Please design the intermediate gear that drives a micro servo's output. It turns freely on a fixed, hardened 1.2 mm pin. Heights are from its underside.

It is driven at 3.1:1 by a 10-tooth pinion: module 0.3, 25 degrees, shift 0.3, tip 3.74 mm, reaching up to 2.1. It drives a 26-tooth wheel at 2.89:1: module 0.35, 25 degrees, tip 9.72 mm, from 2.25 to 6.45. Both neighbours turn on one axis, 6.2 mm from the pin.

Below, it rests on the 3.34 mm end of another gear. Above, a fixed 2.4 mm face at 6.6 limits it, and it needs some end play.

At stall the driving pinion brings 34 N mm and this gear passes on 97 N mm; in normal use it turns at 240 rpm, greased. Yearly need: 300,000, at the price of a toy servo.

Two sets of teeth with 97 N mm between them are best made as one piece, and at this price that means moulded acetal. The ratios give a 31-tooth wheel, 9.76 mm across, and a 9-tooth pinion, 4.02 mm across.

Nine teeth at 25 degrees would be undercut, so the pinion is shifted outward by 0.3 of a module. Its roots are round and leave 0.67 mm of material over the 1.23 mm bore, with the steel pin behind it.

The wheel is 2.0 mm thick, which keeps it 0.25 mm below the output wheel. Between hub and rim it is sunk to a 1.0 mm web, so the section stays even and the rim moulds rounder. The whole gear is 6.45 mm high, which leaves 0.15 mm of end play.

The gate breaks off in a well 0.3 mm deep, so that its scar can't stand proud of the underside.

CAD program (build123d, mm):

```python
"""Gear C."""

import math
from collections import namedtuple
from build123d import *

LEAD_IN, MOUTH = 0.2, 0.3  # chamfers, and the depth of a bore's lead-in
CENTRES = 6.2
MOTOR_CENTRES = 5.7
DECK = 14.9
Stage = namedtuple("Stage", "module pinion wheel centres face pressure shift pinion_d wheel_d backlash")
STAGE_1 = Stage(0.2, 8, 49, MOTOR_CENTRES, 0.8, 20, 0.8, 2.2, 10, 0.05)
STAGE_2 = Stage(0.25, 11, 39, CENTRES, 0.9, 25, 0.2, 3.34, 9.96, 0.04)
STAGE_3 = Stage(0.3, 10, 31, CENTRES, 2, 25, 0.3, 3.74, 9.76, 0.04)
STAGE_4 = Stage(0.35, 9, 26, CENTRES, 4.2, 25, 0.3, 4.02, 9.72, 0.03)
TIP_ROOM, ROOT_H = 0.06, 0.12  # under the mating tips, and the least height of a round root
RUNNING = 0.03  # play of a gear on its shaft
END_PLAY = 0.15  # of each stack
WHEEL_GAP = 0.25
GEAR_A_Z = DECK + END_PLAY
GEAR_B_Z = GEAR_A_Z + STAGE_1.face + WHEEL_GAP
GEAR_C_Z = GEAR_B_Z + STAGE_2.face + WHEEL_GAP
OUTPUT_Z = GEAR_C_Z + STAGE_3.face + WHEEL_GAP
GEAR_C_TOP = OUTPUT_Z + STAGE_4.face
HUB_D = 4.6
RIM_T = 0.9
WEB_T = 1
WELL_D, WELL_DEPTH = 1.2, 0.3  # sunk round each gear's pin gate
GATE_C_R = 2.2
PIN_D = 1.2
ON_BASE = (Align.CENTER, Align.CENTER, Align.MIN)


def level(z):
    return Plane.XY.offset(z)


def polar(radius, angle):
    return Vector(radius, 0).rotate(Axis.Z, angle)


def involute(angle):
    return math.tan(angle) - angle


def toothed(stage, teeth, shift, tip, root, toward):
    """A spur gear's outline with round roots, and with one tooth pointing at the angle toward."""
    pressure = math.radians(stage.pressure)
    pitch_d = stage.module * teeth
    base = pitch_d / 2 * math.cos(pressure)
    foot = max(base, root + ROOT_H)
    flank = (foot, (foot + tip) / 2, tip)
    step = 360 / teeth

    def half(r):
        """Half a tooth's thickness at that radius, in degrees."""
        at_pitch = (math.pi / 2 + 2 * shift * math.tan(pressure)) / teeth - stage.backlash / 2 / pitch_d
        return math.degrees(at_pitch + involute(pressure) - involute(math.acos(min(base / r, 1))))

    with BuildSketch() as gear:
        with BuildLine():
            for mid in (toward + k * step for k in range(teeth)):
                ThreePointArc(*(polar(r, mid - half(r)) for r in flank))
                ThreePointArc(polar(tip, mid - half(tip)), polar(tip, mid), polar(tip, mid + half(tip)))
                ThreePointArc(*(polar(r, mid + half(r)) for r in reversed(flank)))
                ThreePointArc(polar(foot, mid + half(foot)), polar(root, mid + step / 2), polar(foot, mid + step - half(foot)))
        make_face()
    return gear.sketch


def root_radius(stage, mate_d):
    return stage.centres - mate_d / 2 - TIP_ROOM


def pinion_outline(stage, toward):
    """A tooth points at the mating wheel."""
    return toothed(stage, stage.pinion, stage.shift, stage.pinion_d / 2, root_radius(stage, stage.wheel_d), toward)


def wheel_outline(stage, toward):
    """A gap points at the mating pinion."""
    teeth, pressure = stage.pinion + stage.wheel, math.radians(stage.pressure)
    working = math.acos(stage.module * teeth / 2 * math.cos(pressure) / stage.centres)
    shift = (involute(working) - involute(pressure)) * teeth / (2 * math.tan(pressure)) - stage.shift
    return toothed(stage, stage.wheel, shift, stage.wheel_d / 2, root_radius(stage, stage.pinion_d), toward + 180 / stage.wheel)


def rim_radius(stage):
    """The inside of a wheel's toothed rim."""
    return root_radius(stage, stage.pinion_d) - RIM_T


def gate_well(radius):
    """The pin gate tears off on the floor of this well, so that its scar lies inside the gear's underside."""
    return Solid.make_cone(WELL_D / 2, WELL_D / 2 - WELL_DEPTH / 2, WELL_DEPTH, Plane((-radius, 0, 0)))


wheel = STAGE_3
wheel_toward = 180
pinion = STAGE_4
pinion_toward = 180
height = GEAR_C_TOP - GEAR_C_Z
shaft = PIN_D
gate = GATE_C_R

face, bore = wheel.face, (shaft + RUNNING) / 2
with BuildPart() as gear:
    extrude(wheel_outline(wheel, wheel_toward), face)
    if face > WEB_T:
        with BuildSketch(level(face)):
            Circle(rim_radius(wheel))
            Circle(HUB_D / 2, mode=Mode.SUBTRACT)
        extrude(amount=WEB_T - face, mode=Mode.SUBTRACT)
    extrude(level(face) * pinion_outline(pinion, pinion_toward), height - face)
    Cylinder(bore, height, align=ON_BASE, mode=Mode.SUBTRACT)
    Cone(bore + LEAD_IN / 2, bore, MOUTH, align=ON_BASE, mode=Mode.SUBTRACT)
    add(gate_well(gate), mode=Mode.SUBTRACT)

result = gear.part
```
